Each paw of a toy puppy stands on one free roller, so that a child can push the toy over tables and hard floors. Design that roller.

It turns on a fixed plastic post, 4.2 mm across at its slimmest and 4.35 at its thickest, which lies across the direction of travel, 3.2 mm above the paw's sole. The faces beside it are 12.1 mm apart, and the opening in the sole, which is 1.3 mm thick, is a 13.8 mm circle, cut off at both sides to a width of 12.1. With the leg upright, the sole must clear the floor by at least 3 mm.

The toy weighs 80 g on four rollers and may fall 850 mm. The tread is in plain sight and should run smoothly, without lubrication. Yearly need: 800,000.

With 80 g on four rollers each carries only 0.2 N, so a plain bore in ABS, run dry, is enough. The roller is a bead 13.6 mm across and 11.6 wide, which leaves 0.25 mm at each end. Before and behind it the sole's opening is tightest at its upper edge, 1.9 mm below the axis, with nearly 0.4 mm to spare; the bore's play on the post takes up to 0.3 of that. The post rests on the bottom of the bore, so the sole of an upright leg is 6.8 − 0.3 − 3.2 = 3.3 mm off the floor.

It rolls rather than skids because the tread's radius is 6.8 mm and the bore's 2.4: with a friction of 0.3 on the post, the floor needs only 0.3 × 2.4 / 6.8, about 0.1.

For injection moulding it parts at its equator, so the bore is 4.8 mm in the middle and widens to 5.0 at the ends. The tread curves as a ball does and releases from both halves. The gate would leave a scar on the tread or rub on the paw, so it sits in a scoop 0.7 mm deep in one end.

The model, in FreeCAD:

```python
"""Roller."""

import math

import FreeCAD as App
import Part
from FreeCAD import Vector

ROLLER_D = 13.6
ROLLER_W = 11.6
SCOOP_R, SCOOP_DEEP = 5, 0.7
ROLLER_BORE = 4.8


def sin(angle):
    return math.sin(math.radians(angle))


half = ROLLER_W / 2
bore_end = ROLLER_BORE / 2 + half * sin(1)
end_angle = math.degrees(math.asin(half / (ROLLER_D / 2)))

# a ball with flat ends, and a bore that widens from the middle to both ends
roller = Part.makeSphere(ROLLER_D / 2, Vector(0, 0, 0), Vector(1, 0, 0), -end_angle, end_angle, 360)
for x in (-1, 1):
    roller = roller.cut(Part.makeCone(ROLLER_BORE / 2, bore_end, half, Vector(0, 0, 0), Vector(x, 0, 0)))

# a scoop in one end takes the gate, whose scar then touches neither paw nor floor
scoop = Part.makeCylinder(SCOOP_R, ROLLER_D / 2, Vector(half - SCOOP_DEEP + SCOOP_R, 0, 0))
roller = roller.cut(scoop)

result = roller
Part.show(result)
```
